1200 of these a year end the rods of a picking robot: each joins a 30 mm carbon tube to a plastic cup that rides on a 25 mm ball. From the ball's centre, the tube begins 52 mm along the rod, with a notch 4 mm wide on the side toward the ball's stud; the cup opens to that side, is 31 mm across, reaches 1.5 mm past the centre and 15 mm behind it, narrows at 45° from 5 mm behind, and has a 0.1 mm bead at 1.5 to 3.5 mm. Two 12 mm rollers, on shoulder screws with M4 threads, sit 37 mm along the rod with their inner ends 16.5 mm to either side and take 200 N between them, or 340 N while a rod is spread for service. The rod carries 1150 N both ways and leans 48° toward a bar 24 mm high whose end is 36 mm from the ball's centre; worn cups must come out on site.

The part is round about the rod, so it is turned to 36 mm from bar in 6061-T6, and the cup's side is milled afterwards. The ball's centre lies on the rod's axis, so the rod's force has no lever on the joint.

The open side is cut flat 1.5 mm past the centre, level with the cup's mouth, and a 45 degree ramp rises to the full round further up. That lets the rod lean 48 degrees and still pass the bar. The cup's seat repeats its cone and has a groove for the bead. Behind it an M5 thread takes a bolt that pushes a worn cup out.

The tube is bonded into a sleeve 44 mm deep: 1150 N over 4100 mm² is 0.3 MPa. It stops on a shoulder, and a 4 mm pin fills its notch. Two milled flats seat the roller screws.

The model, in build123d:

```python
"""Cup holder."""

import math
from build123d import *

METRIC = {4: (0.7, 3.3, 4.5, 8), 5: (0.8, 4.2, 5.5, 10), 6: (1, 5, 6.6, 11), 8: (1.25, 6.8, 9, 15), 10: (1.5, 8.5, 11, 18), 12: (1.75, 10.2, 13, 20)}
DRILL_POINT = 140
LEAD_IN = 0.5
GLUE_GAP = 0.1
ROD_KEY = (4, 8)
KEY_WEB = 1.5
HOLDER_D, HOLDER_LENGTH, HOLDER_FLOOR, RAMP, RAMP_BLEND = 36, 96, 52, 26, 8
CUP_D = 31
CUP_LAND = 5
CUP_MOUTH = 1.5             # the cup reaches past the ball's centre, so that the rod's force can't lever it off
CUP_BEAD = 0.1
BEAD_AT = 1.5
BEAD_WIDTH = 2
CUP_DEPTH = 15
ROD_D = 30
ROLLER_THREAD = (10, 12.5)
EJECTOR_THREAD = 5
ROLLER_AT = 37
ROLLER_SEAT = 16.5
ROLLER_D = 12
ROLLER_LENGTH = 7.8
UP, DOWN = (Align.CENTER, Align.CENTER, Align.MIN), (Align.CENTER, Align.CENTER, Align.MAX)


def drilled(d, depth, point=DRILL_POINT):
    """A blind hole under the current locations, with the drill's point."""
    with BuildPart(mode=Mode.PRIVATE) as drill:
        Cylinder(d / 2, depth, align=DOWN)
        with Locations((0, 0, -depth)):
            Cone(0, d / 2, d / 2 / math.tan(math.radians(point / 2)), align=DOWN)
    add(drill.part, mode=Mode.SUBTRACT)


def bored(d, depth):
    Cylinder(d / 2, depth, align=DOWN, mode=Mode.SUBTRACT)


def lead_in(d, size=LEAD_IN):
    Cone(d / 2 - size, d / 2 + size, 2 * size, align=DOWN, mode=Mode.SUBTRACT)


def tapped(size, thread, depth):
    bored(size, thread)
    drilled(METRIC[size][1], depth)


def over(z):
    return lambda points: Locations(*[(x, y, z) for x, y in points])


def cup_profile(d, ramp=0):
    """The cup's outside, which is also its seat: a land with a bead, a 45 degree cone and a floor."""
    r, bead, end = d / 2, CUP_D / 2 + CUP_BEAD, BEAD_AT + BEAD_WIDTH
    return [(r, CUP_MOUTH), (r, -BEAD_AT), (bead, -BEAD_AT - ramp), (bead, ramp - end), (r, -end), (r, -CUP_LAND), (r + CUP_LAND - CUP_DEPTH, -CUP_DEPTH)]


CUP_PLACE = Rot(0, 90, 0)
HOLDER_KEY = Location((HOLDER_D / 2, 0, HOLDER_FLOOR + KEY_WEB + ROD_KEY[0] / 2), (0, 90, 0))
ROLLER_PLACES = [Location((0, side * ROLLER_SEAT, ROLLER_AT), (-90 * side, 0, 0)) for side in (1, -1)]

r = HOLDER_D / 2
with BuildPart() as holder:
    with BuildSketch(Plane.XZ):
        with BuildLine():
            CenterArc((0, 0), r, -90, 90)
            Polyline((r, 0), (r, HOLDER_LENGTH - LEAD_IN), (r - LEAD_IN, HOLDER_LENGTH), (0, HOLDER_LENGTH), (0, -r))
        make_face()
    revolve(axis=Axis.Z)
    with BuildSketch(Plane.XZ) as flat:
        Polygon((CUP_MOUTH, -HOLDER_D), (HOLDER_D, -HOLDER_D), (HOLDER_D, RAMP + HOLDER_D), (CUP_MOUTH, RAMP + CUP_MOUTH), align=None)
        fillet(flat.vertices().sort_by_distance((CUP_MOUTH, RAMP, 0))[0], RAMP_BLEND)
    extrude(amount=HOLDER_D, both=True, mode=Mode.SUBTRACT)
    with BuildSketch(Plane.XY):
        Polygon((CUP_MOUTH, 0), *[(z, x) for x, z in cup_profile(CUP_D)], (-CUP_DEPTH, 0), align=None)
    revolve(axis=Axis.X, mode=Mode.SUBTRACT)
    with Locations(CUP_PLACE):      # M5: a bolt pushes a worn cup out
        bored(EJECTOR_THREAD, HOLDER_D)
    with over(HOLDER_LENGTH)([(0, 0)]):
        bored(ROD_D + 2 * GLUE_GAP, HOLDER_LENGTH - HOLDER_FLOOR)
        lead_in(ROD_D + 2 * GLUE_GAP)
    with Locations(HOLDER_KEY):
        bored(*ROD_KEY)
    with Locations(*ROLLER_PLACES):
        Cylinder(ROLLER_D / 2 + 1, ROLLER_LENGTH, align=UP, mode=Mode.SUBTRACT)
        tapped(4, *ROLLER_THREAD)

result = holder.part
```
